Filled jars leave a conveyor and collect on this turning surface until someone packs them. It should hold 15 jars of 100 mm diameter, 20 kg in all. When it's full it slides round beneath them, so nothing may stand proud.

Everything is centred on the table's axis. The guide rails are 515 mm inside. A fixed plate brings the jars in, 0.8 mm higher than the disc, and its hollow edge has a radius of 253.5 mm; the gap there may be 4 mm at most. Below lies a stiff plate, 400 mm across, with M5 threads on a 380 mm circle: eight, from 0°, countersunk to 6.5 mm. Through 6.5 mm holes in it you reach six more in the hub, on a 160 mm circle from 30°.

A palm, 80 mm wide, may lean with 250 N at 225 mm radius. Jars leak, and it's wiped daily with detergent. Aim for 3 kg. 300 a year.

At 500 mm across, 15 jars cover 15 × 100² / 500² = 60% of the disc, which a loose pack can manage. The rim then runs 3.5 mm from the entry plate and 7.5 mm inside the rails.

I use 2 mm stainless 304, which stands leaks and detergent and weighs 3.1 kg; 3 mm would add 1.6 kg. The disc overhangs its support by 50 mm. A palm at 225 mm bends it there with 250 × 25 = 6,250 N mm, and over 80 mm of width that is 117 MPa.

The 14 screws are countersunk M5 with 9 mm heads. Countersinks of 10 mm let the heads lie 0.2 mm below the face, so no jar catches on them, and the cones centre the disc. The holes beneath are 7.5 mm. They guide the countersinking tool and leave 0.75 mm of straight wall, not a sharp edge. The heads are still 6 mm across at the sheet's underside and reach 0.5 mm below it, and the plate's 6.5 mm openings clear them.

The blank is laser-cut from brushed sheet under film, which protects the visible face. The laser leaves the rim's edges sharp, and they could cut a hand that wipes them, so both get a 0.3 mm chamfer after cutting. At the face this widens the gap to the entry plate from 3.5 to 3.8 mm, still within the 4 mm allowed.

The part in FreeCAD (millimetres):

```python
"""Disc."""

import math
import FreeCAD as App
import Part
from FreeCAD import Vector

DISC_D = 500
DISC_T = 2
INNER_CIRCLE, INNER_SCREWS, INNER_START = 160, 6, 30
OUTER_CIRCLE, OUTER_SCREWS = 380, 8
DISC_SINK, DISC_HOLE = 10, 7.5  # countersink for DIN 965 M5, and the hole under it
RIM_BREAK = 0.3  # chamfer on both edges of the rim, for the hands that wipe it


def polar(radius, angle):
    return radius * math.cos(math.radians(angle)), radius * math.sin(math.radians(angle))


INNER_HOLES = [polar(INNER_CIRCLE / 2, INNER_START + k * 360 / INNER_SCREWS) for k in range(INNER_SCREWS)]
OUTER_HOLES = [polar(OUTER_CIRCLE / 2, k * 360 / OUTER_SCREWS) for k in range(OUTER_SCREWS)]

disc = Part.makeCylinder(DISC_D / 2, DISC_T)
disc = disc.makeChamfer(RIM_BREAK, [edge for edge in disc.Edges if isinstance(edge.Curve, Part.Circle)])
sink_depth = (DISC_SINK - DISC_HOLE) / 2  # 90 degree countersink
for x, y in INNER_HOLES + OUTER_HOLES:
    disc = disc.cut(Part.makeCylinder(DISC_HOLE / 2, DISC_T, Vector(x, y, 0)))
    disc = disc.cut(Part.makeCone(DISC_HOLE / 2, DISC_SINK / 2, sink_depth, Vector(x, y, DISC_T - sink_depth)))

result = disc
Part.show(result)
```
